- Two sheet covers on a robot's back meet edge to edge with a 12 mm gap. Near each side their corners are free and would rattle; this part ties one pair of corners together.
- Both covers are 2 mm aluminium, in one plane.
- Measured up from the lower cover's top edge, the upper cover starts at 12 mm. The lower cover has a 4.5 mm hole at −7 mm and the upper one at +23 mm, in one vertical line.
- A round post, 12 mm across, stands behind the upper cover in the same line, centred at +61 mm.
- The lower cover goes on first. Once the upper one is on, nobody can reach behind.
- Load: vibration, and a hand leaning on the cover.
- 8 a year, two on each robot.

Since nobody can reach behind the covers at the end, the threads have to be in the strap itself. It goes on the inside, is screwed to the lower cover first, and then waits for the upper cover's screw.

It is a flat bar of 6061-T6, 14 × 44 mm and 4 mm thick, with two M4 holes 30 mm apart. Four millimetres gives nearly six turns of thread, and an M4 × 6 screw through the 2 mm sheet ends flush with the back. Each hole is 7 mm from the end and the sides. The upper end stops 25 mm short of the post.

The outline is lasered with 4 mm corner radii, then the holes are drilled and tapped. Tumbling and anodising finish it to match the covers.

CAD program (CadQuery, mm):

```python
"""Strap. y runs upward and counts from 137 mm below the lower cover's top edge."""

import cadquery as cq

STRAP_BOLTS, STRAP_W, STRAP_T = (130, 160), 14, 4

STRAP_HOLES = [(0, h) for h in STRAP_BOLTS]


def make_strap():
    return (
        cq.Workplane("XY")
        .center(0, sum(STRAP_BOLTS) / 2)
        .rect(STRAP_W, STRAP_BOLTS[1] - STRAP_BOLTS[0] + STRAP_W)
        .extrude(STRAP_T)
        .edges("|Z")
        .fillet(4)
        .cut(cq.Workplane("XY").pushPoints(STRAP_HOLES).circle(4 / 2).extrude(STRAP_T))
    )


result = make_strap()
```
